This part closes a toy quadcopter's slide-in battery pack and latches it in the craft. Datum: the pack's front end on the centre line, with heights from the split between the case halves.

- Lower half: outline 21.2 x 50.6 mm. Four tabs, 8.4 mm long and 1.1 thick, rise to +4.6 at x 12 and 39.7, flush with its sides. Each has a window 4 mm long from +1.3 to +2.8.
- The cell inside is 16 mm wide, lies from x 6.8 to 43.8 and its top is at +2.9. Leave it 0.6 to swell.
- An upright board, 18.6 mm wide and 0.8 thick, with its front face at x 3.8, reaches +3.5. A shroud 6.3 mm wide, reaching +1.85, enters from the front.
- Tunnel roof at +4.8. At the tail is an opening 10 mm wide, crossed by a fixed bar from x 44.5 to 45.75 with its underside at +8.05.
- The pack stops with its front at x 0. It must hold there, and come out at a firm pull of about 5 N.
- The craft is used in dry and damp air. Annual quantity: 200,000.

The latch must bend at every change of pack, so the whole half is PA12, and the latch is part of it. The lower half's designer is asked to use PA12 too, so that both halves grow alike and the tabs keep their play. A hood 9.6 mm wide rises to +8.0 at the tail. Slits in its roof free a tongue 6 mm wide and 6.7 mm long, which tapers from 0.8 to 0.6 mm.

Its barb is 0.55 mm high and passes under the bar by bending 0.5 mm. In moist PA12 at 1,100 MPa that takes about 1.8 N. The barb's rear face stands at 54°, and with friction of 0.25 the pull is 1.8 x tan 68° = 4.5 N. A longer ramp in front eases it in.

Dry air decides the material. PA12 then stiffens only to about 1,450 MPa, so the tongue takes 2.4 N and the pull is 5.9 N. PA6 goes from 1,000 MPa moist to nearly 3,000 dry: a tongue 0.05 mm thicker would give it the right pull when moist, 5 N, but 15 N when dry, three times what is asked. In PA12 that thicker tongue would take the dry pull to 5.9 x (0.75 / 0.7)³ = 7.3 N, so it is the thinner one.

PA12 grows a little in damp air. Over 44 mm, 0.3 % is 0.13 mm. The barb sits 0.4 mm ahead of the bar, and the other 0.27 mm is for the tolerances of case and craft.

Four recesses take the tabs, and a barb in each enters its window. A window in the case under the latch lets the mould's core form the tongue without a slide. The top has six slots in a panel sunk 0.1 mm.

The model, in CadQuery:

```python
"""Battery top. The origin lies 13 mm behind the pack's front end and 14.6 mm below the split between the halves."""

import math
import cadquery as cq

WALL, HULL, GAP = 1, 1.1, 0.1  # HULL: the case's walls
BEYOND = 40  # where a cut runs out of the body
CATCH_X = 31.5
CATCH_SLACK = 0.4  # behind the battery's barb, so that it still drops in when the nylon case has swollen
PACK_FRONT, PACK_NOSE = -13, (1.2, 0.7)  # with its lead-in, long and high
PACK_HALF = 10.6
PACK_MID_WALL = PACK_HALF - 0.6
PACK = [(PACK_FRONT, PACK_HALF, 1.4), (36.6, PACK_HALF, 1.4), (37.6, 3, 20)]
PACK_SEAM = 14.6
PACK_HIGH = 19.2
PACK_SLOT_XS, PACK_SLOT = [25.9 - 5.2 * k for k in range(6)], (11.6, 2.3)
PANEL_END, PANEL_HALF, PANEL_DEPTH = 27.5, 6.1, 0.1  # the slots lie in a sunk panel
TAB_XS, TAB_LENGTH, TAB_BARB = (-1, 26.7), 8.4, 0.45
TAB_WINDOW = (4, 15.9, 17.4)  # length, from z, to z
SNAP_PLAY = 0.15  # behind each barb, so that it still drops in when the halves are 0.1 off
HOOD_FRONT, HOOD_BACK, HOOD_HALF, HOOD_TOP = 32.6, 37.4, 4.8, 22.6
LATCH_TIP, LATCH_ROOT, LATCH_HALF, LATCH_BARB = 29.6, 36.3, 3, 0.55
LATCH_T, LATCH_TIP_T = 0.8, 0.6  # it tapers from its root; for PA12, which stays springy in dry air
CELL, CELL_X, CELL_RIB_Y = (37, 16, 6.5), -6.2, 5.5  # pouch cell 651637, with 0.6 to swell into
GUARD_X = -9.2
GUARD_RIB_Y = 8.5
SOCKET = (3.7, 5.1, 2.5)
SHROUD_T = 0.5
SHROUD_PLAY = 0.4
BOARD_T = 0.8


def lean(height, degrees):
    return abs(height) * math.tan(math.radians(degrees))


def pack_outline(by=0):
    """The pack's outline with every side moved inward; its corners stay concentric."""
    (x0, half, r), (x1, _, _), (x2, y2, r_back) = PACK
    turn = math.atan2(x2 - x1, half - y2)
    side = [
        (x0 + by, half - by),
        (x1 - by * math.tan((math.pi / 2 - turn) / 2), half - by),
        (x2 - by, y2 - by * math.tan(turn / 2)),
    ]
    points = [*side, *((x, -y) for x, y in reversed(side))]
    return (
        cq.Sketch()
        .polygon([*points, points[0]])
        .vertices(">Y or <Y")
        .fillet(r - by)
        .reset()
        .vertices(">X")
        .fillet(r_back - by)
        .reset()
    )


def pack_body(z1, in0, in1):
    """The pack's outline raised from the seam to z1, moved inward by in0 at one end and in1 at the other."""
    top = pack_outline(in1).moved(cq.Location(cq.Vector(0, 0, z1 - PACK_SEAM)))
    return cq.Workplane("XY", origin=(0, 0, PACK_SEAM)).placeSketch(pack_outline(in0), top).loft(ruled=True)


def prism(x0, x1, y0, y1, z0, z1, in0=0, in1=0):
    """A block from z0 to z1, its sides moved inward by in0 at one end and in1 at the other."""
    length, width = x1 - x0, y1 - y0
    base = cq.Workplane("XY", origin=((x0 + x1) / 2, (y0 + y1) / 2, z0))
    if in0 == in1:
        return base.rect(length - 2 * in0, width - 2 * in0).extrude(z1 - z0)
    return (
        base.rect(length - 2 * in0, width - 2 * in0)
        .workplane(offset=z1 - z0)
        .rect(length - 2 * in1, width - 2 * in1)
        .loft(ruled=True)
    )


def across(profile, half):
    """A side profile of (x, z) points, drawn across to both sides of the middle."""
    return cq.Workplane("XZ").polyline(profile).close().extrude(half, both=True)


def socket_window():
    width, height = (side + 2 * (GAP + SHROUD_T + SHROUD_PLAY) for side in SOCKET[1:])
    return cq.Workplane("XY", origin=(PACK_FRONT, 0, PACK_SEAM)).box(3, width, height)


def pack_half():
    """One half of the case, open at the seam, with the window for its socket."""
    ceiling = PACK_HIGH - HULL
    slant = lean(PACK_HIGH - PACK_SEAM, 0.6)
    room = pack_body(ceiling, HULL, HULL + slant).faces(">Z").edges().fillet(0.2)
    nose = [(PACK_FRONT, PACK_HIGH), (PACK_FRONT + PACK_NOSE[0], PACK_HIGH), (PACK_FRONT, PACK_HIGH - PACK_NOSE[1])]
    body = (
        pack_body(PACK_HIGH, 0, slant)
        .faces(">Z")
        .edges()
        .fillet(0.3)
        .cut(room)
        .cut(across(nose, BEYOND))
        .cut(socket_window())
    )
    # ribs that hold the protection board and back the cell
    ribs = [(x, x + HULL, GUARD_RIB_Y, PACK_MID_WALL) for x in (GUARD_X - GAP - HULL, GUARD_X + BOARD_T + GAP)]
    ribs.append((CELL_X + CELL[0] + 2 * GAP, PACK[1][0] - GAP, CELL_RIB_Y, CELL_RIB_Y + HULL))
    for rib in ribs:
        block = prism(*rib, PACK_HIGH - 3 * HULL, ceiling)
        body = body.union(block).union(block.mirror("XZ"))
    return body


def hood_room():
    """The hollow of the hood and the window under the latch."""
    hollow = prism(LATCH_TIP - 0.1, LATCH_ROOT, HULL - HOOD_HALF, HOOD_HALF - HULL, PACK_SEAM, HOOD_TOP - LATCH_T, -0.07, 0)
    return hollow.union(prism(LATCH_TIP + 0.5, HOOD_FRONT, -HOOD_HALF, HOOD_HALF, PACK_SEAM, PACK_HIGH))


def latch_taper():
    return across(
        [(LATCH_TIP, PACK_HIGH), (LATCH_ROOT, PACK_HIGH), (LATCH_ROOT, HOOD_TOP - LATCH_T), (LATCH_TIP, HOOD_TOP - LATCH_TIP_T)],
        LATCH_HALF,
    )


def make_battery_top():
    wall_y = PACK_HALF - HULL - GAP / 2
    body = pack_half()

    # where the bottom's tabs lie in the top's sides
    mid = prism(-BEYOND, BEYOND, -PACK_MID_WALL, PACK_MID_WALL, PACK_SEAM, PACK_HIGH)
    for x in TAB_XS:
        recess = (x - TAB_LENGTH / 2 - GAP, x + TAB_LENGTH / 2 + GAP, wall_y, PACK_HALF + WALL)
        lining = prism(*recess, PACK_SEAM, PACK_HIGH - 0.4, -HULL, -HULL - 0.05).intersect(mid)
        room = prism(*recess, PACK_SEAM, PACK_HIGH, 0, -0.05)
        body = body.union(lining).union(lining.mirror("XZ")).cut(room).cut(room.mirror("XZ"))

    # a barb in each recess catches in the tab's window
    width, low, high = TAB_WINDOW
    profile = [
        (wall_y - 0.2, low + GAP),
        (wall_y + 0.05, low + GAP),
        (wall_y + TAB_BARB, high - SNAP_PLAY - 0.3),
        (wall_y + TAB_BARB, high - SNAP_PLAY),
        (wall_y - 0.2, high - SNAP_PLAY),
    ]
    for x in TAB_XS:
        barb = cq.Workplane("YZ", origin=(x, 0, 0)).polyline(profile).close().extrude(width / 2 - GAP, both=True)
        body = body.union(barb).union(barb.mirror("XZ"))

    hood = (
        prism(HOOD_FRONT, HOOD_BACK, -HOOD_HALF, HOOD_HALF, PACK_HIGH - 0.4, HOOD_TOP, 0, lean(HOOD_TOP - PACK_HIGH, 0.8))
        .faces(">Z")
        .edges(">X")
        .chamfer(0.6)
    )
    body = body.union(hood).cut(hood_room())

    # the latch: a tongue of the hood's roof, whose barb has a long ramp in and a steep one out
    under, crest, foot = HOOD_TOP - LATCH_T, HOOD_TOP + LATCH_BARB, CATCH_X - CATCH_SLACK
    latch = across(
        [
            (LATCH_TIP, under),
            (HOOD_FRONT + 1, under),
            (HOOD_FRONT + 1, HOOD_TOP),
            (foot, HOOD_TOP),
            (foot - 0.4, crest),
            (foot - 0.6, crest),
            (LATCH_TIP, HOOD_TOP),
        ],
        LATCH_HALF,
    )
    slit = prism(HOOD_FRONT - 1, LATCH_ROOT, LATCH_HALF, HOOD_HALF - HULL, under - 0.1, HOOD_TOP)
    body = body.union(latch).cut(slit).cut(slit.mirror("XZ")).cut(latch_taper())

    panel = (
        prism(PACK_FRONT - 1, PANEL_END, -PANEL_HALF, PANEL_HALF, PACK_HIGH - PANEL_DEPTH, PACK_HIGH)
        .edges("|Z")
        .fillet(0.5)
    )
    slots = (
        cq.Workplane("XY", origin=(0, 0, PACK_HIGH))
        .pushPoints([(x, 0) for x in PACK_SLOT_XS])
        .slot2D(*PACK_SLOT, 90)
        .extrude(-HULL)
    )
    return body.cut(panel).cut(slots)


result = make_battery_top()
```
